Each jaw of a sprue gripper needs a permanent pivot pin, 16,000 a year in all. It crosses a cast aluminium frame 17 mm thick: from the upper outer face come a 2.55 mm cheek with a 4 mm hole, an 11.9 mm gap in which the jaw turns on two bronze bearings of 4 mm bore, centred 2.9 mm either side of mid-thickness, and a second 2.55 mm cheek with a 3 mm hole. The jaw must keep its 0.4 mm of end float after the pin is fastened. Each cheek takes up to 400 N from the pin, and nothing may stand more than 2.5 mm out of either face.

At 16,000 a year, a headed rivet is cheap and can't work loose. It is C10C, soft enough to form. The shank is then case hardened and ground to 3.96 mm, because bronze runs on it and 400 N x 4.3 mm bends it to about 280 MPa. The tail stays soft.

The shank is 14.6 mm long, 0.15 mm more than the upper cheek and the gap together. Its shoulder therefore lands on the lower cheek before the head touches the upper one. Rolling the tail grips only the lower cheek and can't pull the two together, so the jaw keeps its float.

The tail is 2.96 mm with a 1.9 mm hollow, which lets it roll outward with little force. Drawn as set, it is 4.6 mm across and 0.55 mm high. The domed head is 6.5 mm across and 1.8 mm high, so both ends stay inside the 2.5 mm allowed.

CAD program (CadQuery, mm):

```python
"""Pivot rivet."""

import math

import cadquery as cq

EDGE = 0.3                      # broken edges and lead-ins
FRAME_T = 17
SEAT_H = 11.9
PIVOT_D, PIVOT_PLAY = 4, 0.04
RIVET_HEAD_D, RIVET_HEAD_H, RIVET_RIM = 6.5, 1.8, 0.3
RIVET_TAIL_D, RIVET_SET_D, RIVET_SET_H = 3, 4.6, 0.55       # semi-tubular tail, rolled over
RIVET_HOLLOW_D, RIVET_HOLLOW_IN = 1.9, 0.3
RIVET_SPARE = 0.15
LOWER_CHEEK = (FRAME_T - SEAT_H) / 2
RIVET_SHANK = FRAME_T - LOWER_CHEEK + RIVET_SPARE
RIVET_GRIP = RIVET_SHANK + LOWER_CHEEK


def rivet(tail):
    """The shoulder rivet, its head on z = 0; tail is the outline of its far end."""
    r, t, dome = (PIVOT_D - PIVOT_PLAY) / 2, (RIVET_TAIL_D - PIVOT_PLAY) / 2, RIVET_HEAD_H - RIVET_RIM
    dome_r = (RIVET_HEAD_D ** 2 / 4 + dome ** 2) / (2 * dome)
    half = math.asin(RIVET_HEAD_D / 2 / dome_r) / 2
    return (
        cq.Workplane("XZ")
        .moveTo(0, RIVET_HEAD_H)
        .threePointArc(
            (dome_r * math.sin(half), RIVET_HEAD_H - dome_r * (1 - math.cos(half))),
            (RIVET_HEAD_D / 2, RIVET_RIM),
        )
        .polyline(
            [(RIVET_HEAD_D / 2, 0), (r, 0), (r, -RIVET_SHANK), (t, -RIVET_SHANK), *tail],
            includeCurrent=True,
        )
        .close()
        .revolve(360, (0, 0), (0, 1))
    )


def rivet_hollow():
    """The floor of the hollow in the rivet's tail."""
    floor = RIVET_HOLLOW_IN - RIVET_GRIP
    return [(RIVET_HOLLOW_D / 2, floor), (0, floor + EDGE)]


rim, hollow, end = RIVET_SET_D / 2, RIVET_HOLLOW_D / 2, -RIVET_GRIP - RIVET_SET_H

result = rivet([((RIVET_TAIL_D - PIVOT_PLAY) / 2, -RIVET_GRIP), (rim, -RIVET_GRIP), (rim, end + EDGE), (rim - EDGE, end),
                (hollow + EDGE, end), (hollow, end + EDGE), *rivet_hollow()])
```
